Three AA cells, each up to 14.5 × 50.5 mm, ride in the back of a toy robot, and this rear chest shell carries them. Seen from behind, x is from the centre plane, heights are from the floor and depths run back from the flat seam with the front shell.

The cells lie across, centred at height 195, between 0.4 mm contact plates, with a 3.8 mm spring at one end of each. The plates' tags pass through the floor under the cells and are bent over. A removable door, 58.4 × 47.4 mm, covers them; its 2.2 × 10 mm screw stands at (−32.6, 191), and a 4.4 mm washer on the shank keeps it in the door when it is undone.

The front shell's bosses for 2.6 × 8 screws lie at (±33.8, 215.4) and (±35.5, 181), and start 4 and 10 mm ahead of the seam. The gearbox hangs on two screws at (6.5, 195) and (−26.3, 196), its lugs reaching depth 1.6. Arm stubs, 13 mm across, turn at height 205 and may be pulled with 40 N. A toothed flange, 20.8 mm across, keeps each stub in, and a springy acetal leaf, 24 × 4 × 1.5 mm, clicks in its teeth. The head's floor, 1.6 mm thick from height 225.6 up, closes round a key on the neck, 18 mm wide and 7 mm deep in this half. The waist band enters from below with 0.15 mm of play. 100,000 are needed a year.

The cells decide this shell. Their bay is 55.6 mm long, which takes a 50.5 mm cell, two plates and the spring, and its floor lies 15 mm behind the seam. The bay opens straight to the back, so the cavity of a plain two-part ABS mould forms it. Two low ribs on the floor part the cells, and slotted rails at the ends hold the contacts by their edges.

The door sits in a rebate with 0.15 mm of play beneath it and, as the rebate's draft widens it, up to 0.3 mm round it, over a ledge inside the skin. Notches on one side take its tabs, and a window on the other its latch.

With its head 2.5 mm behind the seam, an 8 mm screw would enter the upper bosses by only 1.5 mm and miss the lower ones, so the screw wells continue 5 and 11 mm past the seam to meet them. Ribs tie the upper wells to the wall. The gearbox gets two bosses that start at depth 1.6, against its lugs. Bulkheads of 1.6 mm with half bores carry the arm stubs.

CAD program (FreeCAD, mm):

```python
"""Torso rear, lying on its seam (z = 0) with its back up: x as seen from behind, y the height over the floor, z the depth."""

import math
import FreeCAD as App
import Part
from FreeCAD import Vector


def flipped(points):
    return [(-p[0], *p[1:]) for p in points]


def both(points):
    """Places on one side and their mirror images."""
    return [*points, *flipped(p for p in points if p[0])]


def box(x0, x1, y0, y1):
    return [(x0, y0), (x1, y0), (x1, y1), (x0, y1)]


WALL = 1.6
DRAFT = 1.0
PIN_DRAFT = 0.7
GAP = 0.15  # between shells that hold each other
REACH = 60  # cutters and bosses run this far, past every shell
PILOT_D, CLEAR_D = 2.05, 2.8
BOSS_D, WELL_D, WELL_BOSS_D = 5.2, 5.5, 8.0
SPIGOT_H = 1.0  # each boss enters the well opposite and sets the halves to each other
SEAT = 2.5  # screw heads bear this far from the seam
FRONT, REAR = 0, 1
HEAD_FLOOR = 225.6
NECK_KEY = (9, 7)  # half width and depth of the spigot that holds the head
TORSO = [(0, 160.5, 222.5, 36.3, 33), (14, 161, 222.5, 35.4, 32.9), (24, 162, 222.4, 33, 32.5), (31, 164.5, 222.2, 30, 31), (38, 170, 221.8, 25.5, 27, 0.8), (43, 178, 220.5, 20.5, 21.5, 0.5), (46.5, 187, 219, 16, 16, 0.15), (48, 191, 218.8, 14, 14, 0)]
TORSO_FULL = ((3.1, 2.3), (4.4, 10))
NECK_R, NECK_DEPTH, NECK_GAP = 17, 15.5, 0.6
SADDLE = [(20, 221.2), (24, 224), (24, 240)]  # the hollow that the neck stands in
TORSO_SCREWS = both([(33.8, 215.4, 5), (35.5, 181, 11)])
SHOULDER_X, SHOULDER_Z = 48, 205
STUB_R = 6.5
STAR_R = 10.4
STAR_DEPTH = 0.5
STAR_X = (38.2, 42.2)
DETENT, DETENT_DROP = (24, 4, 1.5), 3  # length, width, thickness; its middle lies so far under the shoulder
CELL_PITCH = 14.7
BAY_Z = 195
BAY_HALF = 27.8
BAY_FLOOR = 15
DOOR = box(-29.2, 29.2, 171.3, 218.7)
DOOR_SCREW, DOOR_SEAT = (-32.6, 191), 27
DOOR_SCREW_L, WASHER_FLOOR = 10, DOOR_SEAT - 4.2  # the retaining washer rises in its pocket as the screw is undone
DOOR_TABS = (191, 202)
LATCH_Z = (203.5, 210.5)
THUMB_RECESS = box(-43, -37, *LATCH_Z)
CONTACT_T = 0.4
CONTACT_W = 11
BAND = [(154.45, -26.8, 26.8, 22.3, 24), (160, -29, 29, 23.3, 24.8), (170.7, -33.5, 33.5, 25.4, 26)]
BAND_FULL = (2.7, 3.2)
PEG_PRESS = 0.09
GEARBOX_LUGS = [(-6.5, 195), (26.3, 196)]


def tan(degrees):
    return math.tan(math.radians(degrees))


def whole(half):
    """A symmetric outline from its right half."""
    return [*half, *flipped(p for p in reversed(half) if p[0])]


def place_in(values, value):
    """How many of the rising values are not above the given one."""
    return sum(v <= value for v in values)


def smoothed(rows, count=400):
    """Many rows on curves that pass through the given ones and never overshoot them."""
    steps = [math.hypot(b[0] - a[0], max(abs(b[1] - a[1]), abs(b[2] - a[2]))) for a, b in zip(rows, rows[1:])]
    rates = [[(v - u) / h for u, v in zip(a, b)] for a, b, h in zip(rows, rows[1:], steps)]
    slopes = [rates[0], *([2 * p * q / (p + q) if p * q > 0 else 0 for p, q in zip(a, b)] for a, b in zip(rates, rates[1:])), rates[-1]]
    run, out = [0], []
    for step in steps:
        run.append(run[-1] + step)
    for i in range(count + 1):
        k = min(place_in(run, run[-1] * i / count), len(steps)) - 1
        h = steps[k]
        t = (run[-1] * i / count - run[k]) / h
        blend = ((1 + 2 * t) * (1 - t) ** 2, t * (1 - t) ** 2 * h, t * t * (3 - 2 * t), t * t * (t - 1) * h)
        out.append([sum(w * v for w, v in zip(blend, column)) for column in zip(rows[k], slopes[k], rows[k + 1], slopes[k + 1])])
    return out


def arch(low, high, height, fullness, lean):
    """Poles of a convex arch from low to high. Fullness, for each flank: 2 an ellipse, 6 nearly square."""
    poles = []
    for t in (0, 1 / 3, *range(1, 12), 12 - 1 / 3, 12):
        c, s, n = -math.cos(math.pi * t / 12), abs(math.sin(math.pi * t / 12)), fullness[t > 6]
        r = (abs(c) ** n + s**n) ** (-1 / n)
        poles.append((math.copysign(1, c) if min(t, 12 - t) < 1 else r * c, r * s if 0 < t < 12 else 0))
    crown, half = (poles[6][1] + 4 * poles[7][1] + poles[8][1]) / 6, (high - low) / 2
    return [(low + half + u * (half - min(lean * height, 0.4 * half) * v), height * v / crown) for u, v in poles]


def sculpt(rows, side, fullness, inset=0.0, along="y", open_ends=(False, False), sections=14):
    """Half of a flowing body, standing on z = 0. A row: place along it, from and to across it, the heights of its two halves and,
    where it rounds off, the share of its fullness that is left. With an inset: the room inside, which runs out through open ends."""
    fine = smoothed([(*row[:3], row[3 + side], row[5] if len(row) > 5 else 1) for row in rows])
    places = [row[0] for row in fine]
    first, last = (s + way * (-bool(inset) * (inset > 0) if is_open else inset) for s, way, is_open in zip((places[0], places[-1]), (1, -1), open_ends))

    def row_at(s):
        k = min(max(place_in(places, s), 1), len(fine) - 1)
        t = min(max((s - places[k - 1]) / (places[k] - places[k - 1]), 0), 1)
        return [a + t * (b - a) for a, b in zip(fine[k - 1], fine[k])]

    wires = []
    for k in range(sections):
        share = (fine[round(k * (len(fine) - 1) / (sections - 1))][0] - places[0]) / (places[-1] - places[0])
        s = first + share * (last - first)
        rolled = [(row_at(s + inset * math.sin(a / 20)), inset * math.cos(a / 20)) for a in range(-31, 32)]
        low, high, height = (way * (min if inset > 0 else max)(way * row[i] - d for row, d in rolled) for i, way in ((1, -1), (2, 1), (3, 1)))
        steep = min(max(abs(a - b) for a, b in zip(row_at(s - 1)[1:3], row_at(s + 1)[1:3])) / 2, 3)
        full = [2 + (n - 2) * row_at(s)[4] for n in fullness]
        poles = [(u, s + (1 - 2 * share) * tan(DRAFT) * z, z) for u, z in arch(low, high, height, full, tan(1.3 * DRAFT) * (1 + steep))]
        curve = Part.BSplineCurve()
        curve.buildFromPolesMultsKnots(
            [Vector(*p) if along == "y" else Vector(p[1], p[0], p[2]) for p in poles],
            [4] + [1] * 11 + [4],
            [float(knot) for knot in range(13)],
            False,
            3,
        )
        wires.append(Part.Wire([curve.toShape()]))
    skin = Part.makeLoft(wires, False, False, False, 8).Faces[0]
    rims = [e for e in skin.Edges if e.CenterOfMass.z < 0.01]
    ends = [e for e in skin.Edges if e.CenterOfMass.z >= 0.01]
    lines = [Part.makeLine(e.Vertexes[0].Point, e.Vertexes[-1].Point) for e in ends]
    base = Part.Face(Part.Wire([rims[0], lines[0], rims[1], lines[1]]))
    shell = Part.makeCompound([skin, base, *(Part.Face(Part.Wire([e, line])) for e, line in zip(ends, lines))])
    shell.sewShape()
    solid = Part.makeSolid(shell)
    if not solid.isValid():
        solid.fix(1e-7, 1e-7, 1e-3)
    return solid


def outline(points, r=0.0, grow=0.0, z=0.0):
    """A polygon with round corners, grown all round. A point may give its own radius as a third number."""
    if sum(a[0] * b[1] - a[1] * b[0] for a, b in zip(points, [*points[1:], points[0]])) < 0:
        points = points[::-1]
    spots, count = [Vector(p[0], p[1], z) for p in points], len(points)
    ways = [spots[(k + 1) % count] - spots[k] for k in range(count)]
    turns = [math.atan2(ways[k - 1].cross(ways[k]).z, ways[k - 1].dot(ways[k])) for k in range(count)]
    radii = [p[2] if len(p) > 2 else r for p in points]
    legs = [radius * abs(math.tan(turn / 2)) for radius, turn in zip(radii, turns)]
    fits = [min(0.9 * ways[k].Length / (legs[k] + legs[(k + 1) % count] + 1e-9), 1) for k in range(count)]
    corners = []
    for k, turn in enumerate(turns):
        a, b = Vector(ways[k - 1]).normalize(), Vector(ways[k]).normalize()
        out = (a + b).normalize().cross(Vector(0, 0, 1))
        at = spots[k] + out * (grow / math.cos(turn / 2))
        radius = max(radii[k] * min(fits[k - 1], fits[k]) + math.copysign(1, turn) * grow, 0.2) if radii[k] else 0
        leg = radius * abs(math.tan(turn / 2))
        corners.append((at - a * leg, at - out * math.copysign(radius / math.cos(turn / 2) - radius, turn), at + b * leg))
    edges = []
    for (start, middle, end), following in zip(corners, [*corners[1:], corners[0]]):
        if (start - end).Length > 1e-6:
            edges.append(Part.Arc(start, middle, end).toShape())
        edges.append(Part.makeLine(end, following[0]))
    return Part.Wire(edges)


def prism(points, z0=0.0, z1=REACH, r=0.0, grow=0.0, draft=DRAFT):
    """The outline, at its size on z0, drawn up or down to z1; it narrows by the draft on the way."""
    if not draft:
        return Part.Face(outline(points, r, grow, z0)).extrude(Vector(0, 0, z1 - z0))
    return Part.makeLoft([outline(points, r, grow, z0), outline(points, r, grow - abs(z1 - z0) * tan(draft), z1)], True, True)


def post(at, d, z0=0.0, z1=REACH, draft=-DRAFT):
    """A round post or hole, d across on z0; it narrows by the draft on the way to z1."""
    base, height = Vector(at[0], at[1], z0), z1 - z0
    if draft:
        shape = Part.makeCone(d / 2, d / 2 - height * tan(draft), height, base)
    else:
        shape = Part.makeCylinder(d / 2, height, base)
    # the seam stays clear of the walls
    return shape.rotated(base, Vector(0, 0, 1), math.degrees(math.atan2(0.6, 0.8)))


def fused(shapes):
    return shapes[0].fuse(shapes[1:]).removeSplitter()


def beyond(shape, body):
    """What the shape has outside the body."""
    return shape.cut(body).Solids


def bosses(places, z=0.0):
    """Screw bosses from the level z up to the shell, cored all the way."""
    return [post(at, BOSS_D, z).cut(post(at, PILOT_D, z, REACH, PIN_DRAFT)) for at in places]


def screwed(skin, room, places, holes):
    """A half shell from its skin and its room, with its screw wells. A place: x, y and how far past the seam its well reaches."""
    half = WELL_BOSS_D / 2 + 0.5
    blocks = [Part.makeBox(2 * half, 2 * half, meeting, Vector(x - half, y - half, -meeting)) for x, y, meeting in places]
    hollow = fused([room, *blocks]).cut([post(at, WELL_BOSS_D, -at[2]) for at in places])
    wells = []
    for at in places:
        end = -at[2]
        wells += [post(at, WELL_D, end + SEAT), post(at, CLEAR_D, end, end + SEAT, 0), post(at, BOSS_D + 2 * GAP, end, end + SPIGOT_H, 0)]
    return fused([*skin, *blocks]).cut(hollow.Solids).cut([*wells, *holes])


def rib(x0, x1, y0, y1, z=0.0):
    """A rib from the level z up to the shell."""
    return prism(box(x0, x1, y0, y1), z, 40, draft=-PIN_DRAFT)


def torso_body(inset=0.0):
    return sculpt(whole(TORSO)[len(TORSO):] + TORSO, REAR, TORSO_FULL[REAR], inset, "x", sections=21)


def band_body(inset=0.0):
    return sculpt(BAND, REAR, (BAND_FULL[REAR],) * 2, inset, open_ends=(False, True), sections=5)


def neck(inset=0.0):
    rows = [(212, -NECK_R - 0.5, NECK_R + 0.5, NECK_DEPTH + 0.3), (HEAD_FLOOR - NECK_GAP, -NECK_R, NECK_R, NECK_DEPTH)]
    return sculpt(rows, FRONT, (2.2, 2.2), inset, sections=2)


def neck_spigot(inset=0.0):
    """The hollow key that stands in the head, with a step under the head's floor and a flange above it."""
    (wide, deep), lip = NECK_KEY, HEAD_FLOOR + WALL + 0.5
    if inset:
        return [prism(box(-wide + inset, wide - inset, 218, lip + 4), 0, deep - inset)]
    step = prism(box(-wide - 1.5, wide + 1.5, 220, HEAD_FLOOR - GAP), 0, deep + 1.5)
    return [prism(box(-wide, wide, 220, lip + 1), 0, deep), step, prism(box(-wide - 2, wide + 2, lip, lip + 1.6), 0, deep + 1.5)]


def chest(inset=0.0):
    """The torso's body without the saddle round the neck."""
    saddle = prism(whole(SADDLE), -1, 40, grow=inset - tan(DRAFT), draft=-DRAFT)
    return torso_body(inset).cut(saddle)


def torso_skin(inset=0.0):
    return [chest(inset), neck(inset), *neck_spigot(inset)]


def shoulder_bores():
    """Half bodies of revolution on z = 0. Their ends are shallow cones, for draft."""
    r = STUB_R + GAP
    x0, x1, slope = STAR_X[0], SHOULDER_X + 3, r * tan(4 * DRAFT)
    points = [Vector(x0 - slope, 0, 0), Vector(x1 + slope, 0, 0), Vector(x1, r, 0), Vector(x0, r, 0)]
    face = Part.Face(Part.makePolygon([*points, points[0]]))
    bore = face.revolve(Vector(0, 0, 0), Vector(1, 0, 0), 180)
    return [bore.rotated(Vector(0, 0, 0), Vector(0, 0, 1), angle).translated(Vector(0, SHOULDER_Z, 0)) for angle in (0, 180)]


def detent_level():
    return STAR_R - STAR_DEPTH + 1


def shoulder_ribs():
    """In each half: the bulkheads that carry the stubs, and the notched seats of the detents, each pressed into its lower seat and free in the upper."""
    length, width, thick = DETENT
    middle, level = sum(STAR_X) / 2, detent_level()
    ribs = [rib(STAR_X[1] + 0.3, STAR_X[1] + 1.9, 188.5, 226)]
    for way in (-1, 1):
        end = SHOULDER_Z - DETENT_DROP + way * length / 2
        seat = rib(middle - width / 2 - 1.3, STAR_X[1] + 1, *sorted((end - way * 1.5, end + way * 1.2)), level - 2)
        half = (width - PEG_PRESS if way < 0 else width + GAP) / 2
        notch = box(middle - half, middle + half, *sorted((end - way * 3, end + way * 0.1)))
        ribs.append(seat.cut(prism(notch, level - 1, level + thick, draft=0)).cut(prism(notch, level - 1, level - 2.5, draft=-15)))
    return ribs + [r.mirror(Vector(0, 0, 0), Vector(1, 0, 0)) for r in ribs]


def bay(grow=0.0):
    """The cells' room, open to the back."""
    half = 1.5 * CELL_PITCH + 0.1
    return prism(box(-BAY_HALF, BAY_HALF, BAY_Z - half, BAY_Z + half), BAY_FLOOR - grow, r=0.6, grow=grow, draft=-DRAFT)


def door_shape():
    (x0, z0), _, (x1, z1), _ = DOOR
    ear = DOOR_SCREW[0] - 3.7
    return [(x0, z0, 1), (x1, z0, 2), (x1, z1, 3.5), (x0, z1, 3.5), (x0, DOOR_SCREW[1] + 3.6, 0.5), (ear, DOOR_SCREW[1] + 3.6, 3), (ear, DOOR_SCREW[1] - 3.6, 3), (x0, DOOR_SCREW[1] - 3.6, 0.5)]


def latch_window():
    return prism(box(-35.7, -BAY_HALF - 1.4, LATCH_Z[0] - 0.4, LATCH_Z[1] + 0.4), 17.5)


def under_door(wall, lip):
    """What lies under the door's wall. Along its top edge, where the back falls away, the door has a flat lip."""
    top = DOOR[2][1] - lip
    points = [Vector(-REACH, top - (z - 24) * tan(DRAFT), z) for z in (-1, 40)] + [Vector(-REACH, 240, 40), Vector(-REACH, 240, -1)]
    above = Part.Face(Part.makePolygon([*points, points[0]])).extrude(Vector(2 * REACH, 0, 0))
    return torso_body(wall).cut(above)


def door_rebate():
    return beyond(prism(door_shape(), 23.8, grow=0.15, draft=-DRAFT), under_door(WALL + 0.15, 2))


def tab_notches():
    """The door's tabs pass over the bay's wall here, and reach under the shell."""
    return [prism(box(BAY_HALF - 1, DOOR[1][0] + 0.3, z - 3.2, z + 3.2), 27.4, draft=-DRAFT) for z in DOOR_TABS]


def contact_places():
    """(end of the bay, height, cells that it joins): the cells lie in series, plus at the top."""
    return [(-1, BAY_Z + CELL_PITCH, 1), (1, BAY_Z + CELL_PITCH / 2, 2), (-1, BAY_Z - CELL_PITCH / 2, 2), (1, BAY_Z - CELL_PITCH, 1)]


def contact_half(cells):
    return (CONTACT_W + (cells - 1) * CELL_PITCH) / 2


def contact_rails():
    """Rails on the bay's ends that hold the contacts by their edges."""
    rails = []
    for end, z, cells in contact_places():
        for way in (-1, 1):
            edge = z + way * contact_half(cells)
            rails.append(prism(box(*sorted((end * (BAY_HALF - 1.6), end * (BAY_HALF + 0.5))), *sorted((edge - way * 0.9, edge + way * 2.4))), BAY_FLOOR - 0.5, BAY_FLOOR + 8, draft=PIN_DRAFT))
    return rails


def contact_slots():
    slots = []
    for end, z, cells in contact_places():
        across = sorted((end * (BAY_HALF - CONTACT_T - 0.1), end * (BAY_HALF + 0.03)))
        slots.append(prism(box(*across, z - contact_half(cells) - 0.1, z + contact_half(cells) + 0.1), BAY_FLOOR + 1, BAY_FLOOR + 9, draft=-PIN_DRAFT))
        slots.append(prism(box(*sorted((end * (BAY_HALF - 1), end * BAY_HALF)), z - 2.1, z + 2.1), BAY_FLOOR - 3, BAY_FLOOR + 2, draft=0))  # for the tag
    return slots


def make_torso_rear():
    room = fused(torso_skin(WALL))
    room = room.cut([*shoulder_ribs(), bay(1.4), post(DOOR_SCREW, 9.2, WASHER_FLOOR - 1.4), post(DOOR_SCREW, 4.6, DOOR_SEAT - DOOR_SCREW_L - 0.3)])
    room = room.cut([rib(x - 2.6, x + 2.6, z + 2, z + 8) for x, z, _ in TORSO_SCREWS[::2]])  # they tie the upper wells to the wall
    room = room.cut(rib(-SADDLE[1][0], SADDLE[1][0], DOOR[2][1] - 0.8, SADDLE[0][1] + 1, BAY_FLOOR - 0.6))  # it ties the bay to the saddle
    room = room.cut(beyond(prism(door_shape(), 22.4, grow=1.4, draft=-DRAFT), torso_body(2 * WALL - 0.2)))  # the door's ledge
    room = room.cut(bosses(flipped(GEARBOX_LUGS), WALL))

    torso = screwed(torso_skin(), room, TORSO_SCREWS, [bay(), latch_window()])
    torso = torso.cut([*door_rebate(), *beyond(prism(THUMB_RECESS, 10, 40, 1.2, draft=-DRAFT), torso_body(0.6))])
    torso = torso.cut([
        post(DOOR_SCREW, 6.9, DOOR_SEAT - 1.4),
        post(DOOR_SCREW, 4.8, WASHER_FLOOR),
        post(DOOR_SCREW, 1.6, DOOR_SEAT - DOOR_SCREW_L - 1),
        *tab_notches(),
        *(prism(box(DOOR[1][0] + 0.1, DOOR[1][0] + 2.6, z - 3.2, z + 3.2), 26, 29.2, draft=0) for z in DOOR_TABS),
    ])
    torso = fused([torso, *(prism(box(-BAY_HALF + 6, BAY_HALF - 6, z - 0.7, z + 0.7), BAY_FLOOR - 0.5, BAY_FLOOR + 3) for z in (BAY_Z - CELL_PITCH / 2, BAY_Z + CELL_PITCH / 2))])
    torso = fused([torso, *contact_rails()])
    torso = torso.cut(contact_slots())
    torso = torso.cut([band_body(-GAP), *shoulder_bores()])
    return torso.removeSplitter()


result = make_torso_rear()
Part.show(result)
```
